- Steadies the sheet-metal cooling hood over a flat twin petrol engine. Otherwise the hood's wide top would shake at the engine's 108 Hz.
- Datum: the crankshaft's axis; x across, y up.
- Below: a flat pad on the crankcase at y = 44, 22 wide and 36 long, with two M4 threads 20 apart along the crank.
- Above: the hood's flat top, 1 mm sheet with a folded lip in front, underside at y = 120, 270 between its side walls. It weighs about 0.17 kg and is screwed on from above, where no hand reaches beneath.
- Cylinder fins reach up to y = 41 from x = ±62 outwards.
- Hot air, oil mist, constant vibration.
- 12 engines a year.

One post in the middle would leave two halves of 135 mm, and a post of thin sheet would hardly keep the top from swaying sideways. I spread the support instead: a vee from the pad to two points at x = ±84, which divides the 270 mm width into spans of 51, 168 and 51 mm. The middle span is longer than a half, but the short ones beside it stiffen its ends, and the two sloping legs brace the top sideways.

It is a single strip, 36 mm wide like the pad and 1.5 mm thick, with four bends of about 53 degrees. The sloping legs work mainly in push and pull, so thin sheet is stiff enough, and they pass well over the fins. I choose 5052 because it folds to a 2 mm inside radius without cracking.

The foot has two 4.5 mm holes for screws into the pad. The upper tabs are 24 mm long and have 5.4 mm holes for pressed-in M4 nuts, since nobody can hold a nut under the hood.

I estimate the hood's first resonance at 150 Hz with this stay and a folded front lip; a shake test must confirm it.

The model, in build123d:

```python
"""Hood stay."""

import math
from functools import cache
from build123d import *

HOOD_R = 2
HOOD_TOP = 120
STAY = (14, 44, 70, 94, 36)
STAY_T = 1.5
STAY_AFT = 96
STAY_SCREWS = (10, 84)
CUT = Mode.SUBTRACT
SIDES = (1, -1)


def sin(a):
    return math.sin(math.radians(a))


def tan(a):
    return math.tan(math.radians(a))


def rounded(corners):
    """A closed wire through (point, radius) corners."""
    ends = []
    for k, (p, r) in enumerate(corners):
        p = Vector(p)
        a, b = ((Vector(corners[(k + i) % len(corners)][0]) - p).normalized() for i in (-1, 1))
        half = a.get_angle(b) / 2
        ends.append((p + a * (r / tan(half)), p + (a + b).normalized() * (r / sin(half) - r), p + b * (r / tan(half)), r))
    edges = []
    for (start, middle, end, r), after in zip(ends, ends[1:] + ends[:1]):
        edges += [Edge.make_three_point_arc(start, middle, end)] if r else []
        edges.append(Edge.make_line(end, after[0]))
    return Wire(edges)


def outline(corners):
    """A flat face through (x, y) or (x, y, radius) corners, facing up."""
    face = Face(rounded([(c[:2], c[2] if len(c) > 2 else 0) for c in corners]))
    return face if face.normal_at().Z > 0 else -face


STAY_TOP_SCREWS = [Pos(i * STAY_SCREWS[1], HOOD_TOP, STAY_AFT) * Rot(-90, 0, 0) for i in SIDES]
STAY_FOOT_SCREWS = [Pos(0, STAY[1], STAY_AFT + k * STAY_SCREWS[0]) * Rot(-90, 0, 0) for k in SIDES]
STAY_ANGLE = math.degrees(math.atan2(HOOD_TOP - STAY_T - STAY[1], STAY[2] - STAY[0]))


@cache
def make_hood_stay():
    """A vee from the crankcase to the hood's top. With it and the lip, the hood's first mode is estimated at 150 Hz, over the engine's 108.
    z runs aft along the crank from the engine's mounting face; the pad's middle lies at z = 96."""
    (foot, low, start, end, width), slip = STAY, STAY_T * tan(STAY_ANGLE / 2)
    under = [(foot, low, HOOD_R + STAY_T), (start, HOOD_TOP - STAY_T, HOOD_R), (end, HOOD_TOP - STAY_T, 0)]
    half = under + [(end, HOOD_TOP, 0), (start - slip, HOOD_TOP, HOOD_R + STAY_T), (foot - slip, low + STAY_T, HOOD_R)]
    with BuildPart() as part:
        with BuildSketch(Plane.XY.offset(STAY_AFT - width / 2)):
            add(outline(half + [(-x, y, r) for x, y, r in half[::-1]]))
        extrude(amount=width)
        for places, d in ((STAY_TOP_SCREWS, CLINCH_NUTS[4][0]), (STAY_FOOT_SCREWS, 4.5)):
            with Locations(*places):
                Cylinder(d / 2, 10, mode=CUT)
    return part.part


CLINCH_NUTS = {4: (5.4, 7.9), 5: (6.4, 8.7)}  # shank, body

result = make_hood_stay()
```
